Two carbon brushes press on a slip ring inside a plasma gun. Each needs a guide that also passes its current on. Datum: the slip ring's surface, measured outwards.

- Brush: 5 x 5 mm, 11 mm long, pushed inwards by a spring. It must slide without turning.
- The brush's lead ends in a contact plate, 6.5 mm square and 0.6 mm thick. Its underside lies at 19.8 mm and must rest on this part.
- A cap holds plate and spring. It has an M10 x 1 inside thread, with its rim at 14.9 mm and its floor at 20.4 mm.
- The aluminium carrier has a 10 mm cross hole from 2.5 to 12.5 mm.
- The ring turns at 3,000 rpm and must never be touched.
- Current: up to 1 A into the carrier.
- The guide stays in place for the gun's life; brushes are changed from outside.

Yearly need: 1,000.

The brush is square and the hole in the carrier round, so the guide is a turned bush with a square way through it. I use free-cutting brass, which conducts, turns quickly and doesn't bind on carbon.

The way is 5.1 mm across and broached after a 5.2 mm pilot hole, so the brush has 0.1 mm of play. Its corners reach a 7.2 mm circle. Under an M10 x 1 thread that still leaves about 0.8 mm of wall, enough for a cap tightened by hand tools.

From the ring outwards: the bush begins at 1.5 mm, close enough to support the brush yet clear of the ring. Its seat, 10.04 mm in diameter, runs to 12.5 mm and is pressed into the carrier's hole, which fixes it and makes the electrical joint. The first millimetre tapers by 0.5 mm to start the press. The outer 5.5 mm are threaded and end at 19.8 mm, where the contact plate is clamped between bush and cap.

CAD program (OpenSCAD, mm):

```openscad
// Brush holder. Its inner end lies on z = 0, which is 1.5 mm from the slip ring's surface; z points outwards.

$fn = 96;

EDGE = 0.4;
RELIEF = 1.5;
PRESS_FIT = 0.04;
SLIP_D = 32;
BRUSH_L = 20.4;
HOLDER_D = 10;
HOLDER_GAP = 1.5;
BRUSH_PLATE = 0.6;
HOLDER_L = BRUSH_L - BRUSH_PLATE - HOLDER_GAP;
HOLDER_WAY = 5.1;
HOLDER_PILOT = 5.2;
CARRIER_D = 57;
PITCH = 1;  // of the M10 thread
eps = 0.01;

seat = HOLDER_D + PRESS_FIT;
grip = (CARRIER_D - SLIP_D) / 2 - HOLDER_GAP;

// Revolves a section, given as diameter and z.
module turned(points) {
    rotate_extrude()
        polygon([for (p = points) [p[0] / 2, p[1]]]);
}

// The corners of an outside thread, chamfered to below its root.
function threaded_end(d, start, tip) =
    let (depth = RELIEF * PITCH / 2)
    [[d, start], [d, tip - depth], [d - 2 * depth, tip]];

difference() {
    turned(concat(
        [[seat - 0.5, 0], [seat, 1], [seat, grip]],
        threaded_end(HOLDER_D, grip, HOLDER_L),
        // pilot bore, with both ends broken
        [
            [HOLDER_PILOT + 2 * EDGE, HOLDER_L],
            [HOLDER_PILOT, HOLDER_L - EDGE],
            [HOLDER_PILOT, EDGE],
            [HOLDER_PILOT + 2 * EDGE, 0]
        ]
    ));

    // square way for the brush
    translate([-HOLDER_WAY / 2, -HOLDER_WAY / 2, -eps])
        cube([HOLDER_WAY, HOLDER_WAY, HOLDER_L + 2 * eps]);
}
```
